This is the operator's panel on the base of a benchtop soldering robot. The person using it sits or stands in front and looks down at it.

Heights are from the bench, and depths from the base's front edge.

- Base: 500 mm wide, deck top at 140 mm, underside of the base plate at 20 mm. The plate has M4 threads from below, 8 mm behind the edge, at ±60 and ±180 mm from the middle.
- The panel may stand up to 60 mm ahead of the edge. Above the base plate's underside, nothing on it may reach behind the edge.
- Six 16 mm push buttons, 26 mm deep.
- Three snap-in rockers for cut-outs of 19.2 x 13 mm, 16 mm deep.
- A heater display, 47.4 x 33.4 mm. From its middle, a 6 mm spindle stands 41 mm to the right, with a 17.4 x 4.4 mm key 16 mm above it and another 16 mm below. The board has M3 holes at x = -30 and 58, y = ±21, and lies 10 mm behind the face.
- One 9-pin D socket and an M4 earth stud.
- 300 a year.

The face leans back 8 degrees toward the operator's eyes. Its top stands 26 mm ahead of the base and its foot 43 mm. At the button row, the 26 mm long bodies then end about 4 mm short of the base's edge.

The panel is one piece of 1.5 mm DC01, laser cut and folded on four sides. The top flange continues the deck, with a 0.3 mm seam. Two cheeks close the ends and stiffen the face. The lower flange runs 16 mm under the base plate and takes four M4 screws from below, so no screw shows. The top edge isn't fastened; if a hard push closes the seam, the flange bears on the deck.

Buttons stand in one row at 40 mm pitch, with rockers and pendant socket below. The display's board hangs on four press-in standoffs, so its screws don't show either. The earth stud sits in the lower flange.

The part in CadQuery (millimetres):

```python
"""Front panel. In the plane of its face: z out of it, y up the slope. The origin is the middle of the face's top edge; PANEL places it at the brief's heights and depths."""

import math
import cadquery as cq

SHEET, BEND_R, SEAM = 1.5, 1.5, 0.3
BEND = SHEET + BEND_R
CLEAR = {2: 2.4, 3: 3.4, 4: 4.5, 5: 5.5, 6: 6.6, 8: 9}
CLINCH_HOLE, STUD_HOLE = {3: 4.2, 4: 5.4}, 4
BASE_W = 500
DECK_Z = 140
FOOT_H = 20
PANEL_TOP, PANEL_LEAN, PANEL_TUCK = 26, 8, 16
PANEL_Z = FOOT_H - SHEET
PANEL_FOOT = PANEL_TOP + (DECK_Z - PANEL_Z) * math.tan(math.radians(PANEL_LEAN))
PANEL = cq.Location((0, -PANEL_TOP, DECK_Z), (90 - PANEL_LEAN, 0, 0))
PANEL_SCREWS, PANEL_EARTH = [(x, 8) for x in (-180, -60, 60, 180)], (40, -12)
BUTTONS, BUTTON_HOLE = [(x, -33) for x in range(20, 221, 40)], 16.2
ROCKERS, ROCKER_CUT = [(x, -106) for x in (-125, 70, 130)], (19.2, 13)
PENDANT_PORT = (187, -108, 0)
DISPLAY_AT, DISPLAY_CUT = (-100, -53, 0), (48, 34)
KNOB_AT, HEATER_KEYS, KEY_CUT = (41, 0), [(41, -16), (41, 16)], (18, 5)  # from the display's middle
DISPLAY_POSTS = [(x, y) for x in (-30, 58) for y in (-21, 21)]
DSUB_9 = 25
DSUB_CUT_H = 11.4


def on_panel(y, z):
    """A point of the brief's (y, z) section, in the panel's own frame."""
    return (PANEL.inverse * cq.Location((0, y, z))).toTuple()[0][1:]


def folded(workplane, points):
    """The section of a bent sheet, which lies to the left of the points and bends to the left."""
    points = [cq.Vector(*p) for p in points]
    ways = [(b - a).normalized() for a, b in zip(points, points[1:])]
    across = [cq.Vector(-w.y, w.x) * SHEET for w in ways]
    near, far = [points[0]], [points[0] + across[0]]
    for i, p in enumerate(points[1:-1]):
        setback = BEND * math.tan(ways[i].getAngle(ways[i + 1]) / 2)
        start, end = p - ways[i] * setback, p + ways[i + 1] * setback
        near += [start, end]
        far += [start + across[i], end + across[i + 1]]
    near.append(points[-1])
    far.append(points[-1] + across[-1])

    section = workplane.moveTo(far[0].x, far[0].y)
    for side in (near, far[::-1]):
        section = section.lineTo(side[0].x, side[0].y)
        for start, end in zip(side[1:-1:2], side[2:-1:2]):
            section = section.lineTo(start.x, start.y).tangentArcPoint((end.x, end.y), relative=False)
        section = section.lineTo(side[-1].x, side[-1].y)
    return section.close()


lean = math.radians(PANEL_LEAN)
slope = (DECK_Z - PANEL_Z) / math.cos(lean)
out, cheek = BASE_W / 2, (BEND + SHEET) / math.cos(lean)

# face with its top and bottom flanges
panel = folded(
    cq.Workplane("YZ", origin=(BEND - out, 0, 0)),
    [
        on_panel(-SEAM, DECK_Z),
        on_panel(-PANEL_TOP, DECK_Z),
        on_panel(-PANEL_FOOT, PANEL_Z),
        on_panel(PANEL_TUCK, PANEL_Z),
    ],
).extrude(2 * (out - BEND))

# side bends
panel = panel.union(
    folded(
        cq.Workplane("XZ", origin=(0, -BEND, 0)),
        [(out, -BEND - 2 * SHEET), (out, 0), (-out, 0), (-out, -BEND - 2 * SHEET)],
    ).extrude(slope - 2 * BEND - 1)
)

# cheeks
for x in (-out, out - SHEET):
    panel = panel.union(
        cq.Workplane("YZ", origin=(x, 0, 0))
        .polyline([
            on_panel(-SEAM, DECK_Z),
            on_panel(cheek - PANEL_TOP, DECK_Z),
            on_panel(cheek - PANEL_FOOT, PANEL_Z),
            on_panel(-SEAM, PANEL_Z),
        ])
        .close()
        .extrude(SHEET)
    )

# buttons and rockers
face = cq.Workplane("XY")
panel = panel.cut(face.pushPoints(BUTTONS).circle(BUTTON_HOLE / 2).extrude(-SHEET))
panel = panel.cut(face.pushPoints(ROCKERS).rect(*ROCKER_CUT).extrude(-SHEET))

# display, heater keys and knob
display = cq.Workplane("XY", origin=DISPLAY_AT)
panel = panel.cut(display.rect(*DISPLAY_CUT).extrude(-SHEET))
panel = panel.cut(display.pushPoints(HEATER_KEYS).rect(*KEY_CUT).extrude(-SHEET))
panel = panel.cut(display.pushPoints([KNOB_AT]).circle(8 / 2).extrude(-SHEET))
panel = panel.cut(display.pushPoints(DISPLAY_POSTS).circle(CLINCH_HOLE[3] / 2).extrude(-SHEET))

# pendant port
port = cq.Workplane("XY", origin=PENDANT_PORT)
panel = panel.cut(port.rect(DSUB_9 - 6.2, DSUB_CUT_H).extrude(-SHEET).edges("|Z").fillet(2))
panel = panel.cut(port.pushPoints([(-DSUB_9 / 2, 0), (DSUB_9 / 2, 0)]).circle(1.6).extrude(-SHEET))

# screws and earth stud in the bottom flange
flange = cq.Workplane(
    cq.Plane(
        origin=(0, *on_panel(0, PANEL_Z)),
        xDir=(1, 0, 0),
        normal=(0, math.cos(lean), math.sin(lean)),
    )
)
for points, d in ((PANEL_SCREWS, CLEAR[4]), ([PANEL_EARTH], STUD_HOLE)):
    panel = panel.cut(flange.pushPoints(points).circle(d / 2).extrude(SHEET))

result = panel
```
